A 220 g doll rides a model aircraft and presses or pulls on this seat with up to 7.6 N in a hard climb, outdoors in dry weather. The seat lies level between two upright 3 mm side frames, whose inner faces are 50 mm and outer faces 56 mm apart; measured forward from the seat's rear edge, each frame has a notch 3 mm deep from 7.9 to 23.1 mm. A back rest rises at 55° from the rear edge, a ramp rises at 32° from a line 31 mm ahead of it, and one seat is needed.

The load is small and the place is fixed on four sides, so a flat plate is enough. I rout it from 3 mm plywood, 31 mm long, which fills the notches flush.

Between the frames it is 50 mm wide. One tab on each side, 15 mm long, reaches through to the outer faces and leaves 0.1 mm at each end for glue.

A window of 14 × 40 mm saves about a gram. It leaves cross bars of 9 mm behind and 8 mm in front. With 7.6 N in the middle of a 50 mm span, the two bars see 95 N mm on 25.5 mm³, or just under 4 MPa. Plywood carries that with ease. The window's corners have a 4 mm radius, and the corners beside the tabs are relieved so that the frames' square edges seat.

The part in FreeCAD (millimetres):

```python
"""Seat."""

import math

import FreeCAD as App
import Part
from FreeCAD import Vector

PLY = 3
RELIEF = 1.1  # radius cut into inside corners, so that square edges seat behind a 2 mm cutter
WINDOW_R = 4
BODY_HALF = 28
SEAT_LENGTH = 31
SEAT_TABS, SEAT_WINDOW = [(8, 23)], (9, 23, 20)


def window(start, end, half, radius=WINDOW_R):
    box = Part.makeBox(end - start, 2 * half, PLY, Vector(start, -half, 0))
    corners = [e for e in box.Edges if e.BoundBox.ZLength > PLY / 2]
    return box.makeFillet(radius, corners)


def tabbed(start, end, half, tabs):
    """A plate that lies between two trusses and reaches through them with its tabs."""
    shoulder = half - PLY
    inset = RELIEF * 0.6  # from the corner's sides to the centre of its relief
    reach = inset + math.sqrt(RELIEF**2 - inset**2)
    bulge = RELIEF / math.sqrt(2) - inset

    sides = []
    for side in (1, -1):
        edges = []
        last = Vector(start, side * shoulder, 0)
        for a, b in tabs:
            a_foot = Vector(a - reach, side * shoulder, 0)
            a_mid = Vector(a + bulge, side * (shoulder - bulge), 0)
            a_top = Vector(a, side * (shoulder + reach), 0)
            b_top = Vector(b, side * (shoulder + reach), 0)
            b_mid = Vector(b - bulge, side * (shoulder - bulge), 0)
            b_foot = Vector(b + reach, side * shoulder, 0)
            a_corner = Vector(a, side * half, 0)
            b_corner = Vector(b, side * half, 0)
            edges.append(Part.makeLine(last, a_foot))
            edges.append(Part.Arc(a_foot, a_mid, a_top).toShape())
            edges.append(Part.makeLine(a_top, a_corner))
            edges.append(Part.makeLine(a_corner, b_corner))
            edges.append(Part.makeLine(b_corner, b_top))
            edges.append(Part.Arc(b_top, b_mid, b_foot).toShape())
            last = b_foot
        edges.append(Part.makeLine(last, Vector(end, side * shoulder, 0)))
        sides.append(edges)

    upper, lower = sides
    end_edge = Part.makeLine(Vector(end, shoulder, 0), Vector(end, -shoulder, 0))
    start_edge = Part.makeLine(Vector(start, -shoulder, 0), Vector(start, shoulder, 0))
    outline = Part.Wire(upper + [end_edge] + lower[::-1] + [start_edge])
    return Part.Face(outline).extrude(Vector(0, 0, PLY))


blank = tabbed(0, SEAT_LENGTH, BODY_HALF, SEAT_TABS)
plate = blank.cut(window(*SEAT_WINDOW))

result = plate
Part.show(result)
```
